The lower end of a metal back plate would press on the wearer's sacrum. Give it a cushion that can be wiped clean.

Datum: the plate's middle line and lower edge. A belt covers the plate from y = 64 upward. Below it the plate has a window 54 mm wide from y = 24 to 59, one on each side from x = 38 to 49 at the same height, and a latch's catch 24 mm wide from y = 8.5 to 18; all lead into the electronics box and should end up shut. The heads of two cover screws, 6.8 mm across, sit at (±58, 32) and must stay reachable. A battery latch, 22 mm wide, sticks out 4 mm below the edge in the middle, and a thumb pushes it away from the wearer.

The pad sees body weight when the wearer leans back, sweat and rain. The belt and its own padding stand 10 mm off the plate, so stay below that. One per unit, 1,000 a year.

A flat cushion that must shut windows and shed sweat suits closed-cell foam, die cut and self-adhesive. Bonded to the plate, it closes all four windows without a separate lid.

It is 6 mm thick, which leaves the belt's padding to carry most of the load. The outline is 104 mm wide. That covers the side windows, which end at x = 49, with 3 mm to spare for the bond, and stops 2.6 mm short of the screw heads, so the box can be opened without peeling the pad off.

The top edge is at y = 63.5, just under the belt. The bottom edge runs 1 mm past the plate, so along the pad the metal edge is covered except at the latch and for the last 4 mm at each end, where the pad's outer corners are rounded by 8 mm. In the middle a notch 26 mm wide and 5 mm deep leaves the latch free for a thumb.

The model, in CadQuery:

```python
"""Sacrum pad. Closed-cell foam on the chassis (the back plate) below the belt; it is notched for the battery's latch.

The plate's middle line is x = 0 and its lower edge is y = 394 here, not y = 0 as in the brief.
"""

import cadquery as cq

CHASSIS_BOTTOM = 394
LATCH_HALF = 11
PAD_THICK = 6

pad_bottom = CHASSIS_BOTTOM - 1
notch_half = LATCH_HALF + 2
notch_top = CHASSIS_BOTTOM + 4

pad = (
    cq.Workplane("XY", origin=(0, pad_bottom, 0))
    .box(2 * 52, 457.5 - pad_bottom, PAD_THICK, centered=(True, False, False))
    .edges("|Z and <Y")
    .fillet(8)
    .edges("|Z and >Y")
    .fillet(4)
)

# The latch's notch, open at the lower edge
notch = (
    cq.Workplane("XY", origin=(0, pad_bottom, 0))
    .rect(2 * notch_half, 2 * (notch_top - pad_bottom))
    .extrude(PAD_THICK)
)

result = (
    pad.cut(notch)
    .edges(
        cq.selectors.BoxSelector(
            (-notch_half - 1, pad_bottom - 1, 1),
            (notch_half + 1, notch_top + 1, PAD_THICK - 1),
        )
    )
    .fillet(2)
)
```
